- Connects a tubular brace to an eye on the arm joint of a multirotor.
- Datum: the eye's centre, with the brace's axis running away from it.
- Eye: on a lug 6 mm thick, rounded to a 10 mm radius. It holds a rubber bush whose inner sleeve is 6.3 mm long and takes an M6 bolt.
- The sleeve must be clamped, so that only the rubber moves.
- Brace tube: carbon fibre, 28 mm outside and 26 mm inside. It begins 26 mm from the datum.
- Load: 500 N push and pull along the brace, which is 1 mm of movement in a 500 N/mm bush.
- Exposed to rain.
- Yearly need: 240, at four per aircraft.

Round at the tube and forked at the eye, this piece is turned from 6061-T6 bar, and then only the fork is milled. Anodising and the glue line keep the aluminium from the carbon.

The 6.3 mm slot equals the sleeve's length, so the M6 bolt clamps the cheeks on the sleeve and leaves the lug free. The slot runs 13 mm past the eye's centre, 3 mm clear of the lug's nose. Flats 14 mm apart seat bolt head and nut. Each cheek is 3.85 mm thick, and 500 N stresses the pair by less than 10 MPa.

Behind the 18 mm fork a cone widens to the tube's 28 mm. The spigot is 25.6 mm across and 20 mm long, with 0.2 mm for glue. Its 1,600 mm² of bond carry 0.3 MPa. A 20 mm bore lightens it and leaves a 2.8 mm wall.

The part in FreeCAD (millimetres):

```python
"""Brace end."""

import FreeCAD as App
import Part
from FreeCAD import Vector

BOND = 0.2
LEAD_IN = 0.6
BRACE_D = 28
BRACE_WALL = 1
LUG_T = 6
BRACE_EYE = 6.1
FORK_D, FORK_NOSE, FORK_DEPTH, FORK_FLAT, BRACE_NECK, BRACE_SPIGOT = 18, 8, 13, 14, 26, 20
FORK_PLAY = 0.3
Y = Vector(0, 1, 0)
Z = Vector(0, 0, 1)
BOTH = (-1, 1)


def turned_part(profile):
    """A solid of revolution about z from (radius, z) corners."""
    points = [Vector(r, 0, z) for r, z in profile]
    face = Part.Face(Part.makePolygon(points + points[:1]))
    return face.revolve(Vector(0, 0, 0), Z, 360)


BRACE_END_PROFILE = [(0, -FORK_NOSE), (FORK_D / 2 - 2, -FORK_NOSE), (FORK_D / 2, 2 - FORK_NOSE), (FORK_D / 2, FORK_DEPTH + 2), (BRACE_D / 2, BRACE_NECK - 3),
                     (BRACE_D / 2, BRACE_NECK), (BRACE_D / 2 - BRACE_WALL - BOND, BRACE_NECK), (BRACE_D / 2 - BRACE_WALL - BOND, BRACE_NECK + BRACE_SPIGOT - LEAD_IN),
                     (BRACE_D / 2 - BRACE_WALL - BOND - LEAD_IN, BRACE_NECK + BRACE_SPIGOT), (0, BRACE_NECK + BRACE_SPIGOT)]
BRACE_END_HOLLOW_D = 20

end = turned_part(BRACE_END_PROFILE)

slot = LUG_T + FORK_PLAY
end = end.cut(Part.makeBox(BRACE_D, slot, BRACE_NECK, Vector(-BRACE_D / 2, -slot / 2, FORK_DEPTH - BRACE_NECK)))

for s in BOTH:  # flats for bolt and nut
    y = s * (FORK_FLAT + BRACE_D) / 2
    end = end.cut(Part.makeBox(BRACE_D, BRACE_D, BRACE_NECK, Vector(-BRACE_D / 2, y - BRACE_D / 2, FORK_NOSE - BRACE_NECK)))

end = end.cut(Part.makeCylinder(BRACE_EYE / 2, FORK_FLAT, Vector(0, -FORK_FLAT / 2, 0), Y))
end = end.cut(Part.makeCylinder(BRACE_END_HOLLOW_D / 2, BRACE_SPIGOT, Vector(0, 0, BRACE_NECK)))

# the drill's point
point = 0.3 * BRACE_END_HOLLOW_D
end = end.cut(Part.makeCone(0, BRACE_END_HOLLOW_D / 2, point, Vector(0, 0, BRACE_NECK - point)))

result = end.removeSplitter()
Part.show(result)
```
